In a pallet truck's lift, links and a hydraulic cylinder turn on pins, and each pin is held by a pair of lugs. One lug design serves five of these pairs.

- Pin: 20 mm, running across the lug. Its axis lies 33 mm from the flat steel face that the lug stands on.
- The pin's head has a notch for an M6 screw, 17.5 mm from the axis on the side of that face.
- Between the lugs of a pair: 29 mm, for a 25 mm link and shims.
- Narrowest mounting face: a beam 80 mm wide, its corners rounded to 12 mm.
- Worst load at the cylinder: 15 kN a lug, pressing straight toward the face.
- Worst load at a link: 4.4 kN a lug, parallel to the face.
- Pins of a pair must line up after the frame is built.
- Needed: 3,000 a year.

Everything acts in the plane of the lug, so a flat plate does the job: 12 mm S355, laser cut and welded on by its foot. The pin bears 15,000 N / (20 x 11 mm) = 68 MPa, allowing for the lead-ins.

The foot is 64 mm long. On the 80 mm beam its ends pass 4 mm over the rounded corners, which leaves a gap of 0.7 mm for the weld to fill. At a link, 4.4 kN x 33 mm bends it with 145 N m, only 18 MPa over 12 x 64 mm. From the foot the plate tapers to a rounded end 22 mm beyond the pin.

The M6 hole sits between pin and foot, where the plate widens, and leaves 4.5 mm to the bore. Welding pulls plates out of line, so the 20 mm bore is reamed through both lugs afterwards.

The part in CadQuery (millimetres):

```python
"""Link lug."""

import cadquery as cq

LINK_EYE = 24
LINK_PIN = 20
LUG_T = 12
LUG_REACH = 33
LUG_BASE = 64
KEEPER_OFF = 7.5
LEAD = 0.5

reach = LUG_REACH
half = LUG_BASE / 2

# The plate, with its two corners rounded around the eye
lug = (
    cq.Workplane("YZ")
    .workplane(offset=-LUG_T / 2)
    .polyline([
        (-reach, -half),
        (-reach + 8, -half),
        (LINK_EYE - 2, -LINK_EYE + 2),
        (LINK_EYE - 2, LINK_EYE - 2),
        (-reach + 8, half),
        (-reach, half),
    ])
    .close()
    .extrude(LUG_T)
    .edges("|X and >Y")
    .fillet(18)
)

# The pin hole, with a lead-in at both ends
lug = (
    lug.faces(">X")
    .workplane(origin=(0, 0, 0))
    .hole(LINK_PIN)
    .edges("%CIRCLE")
    .edges(cq.selectors.RadiusNthSelector(0))
    .chamfer(LEAD)
)

# Where the screw stands that keeps a pin from turning
lug = (
    lug.faces(">X")
    .workplane(origin=(0, 0, 0))
    .pushPoints([(-(LINK_PIN / 2 + KEEPER_OFF), 0)])
    .hole(6)
)

result = lug
```
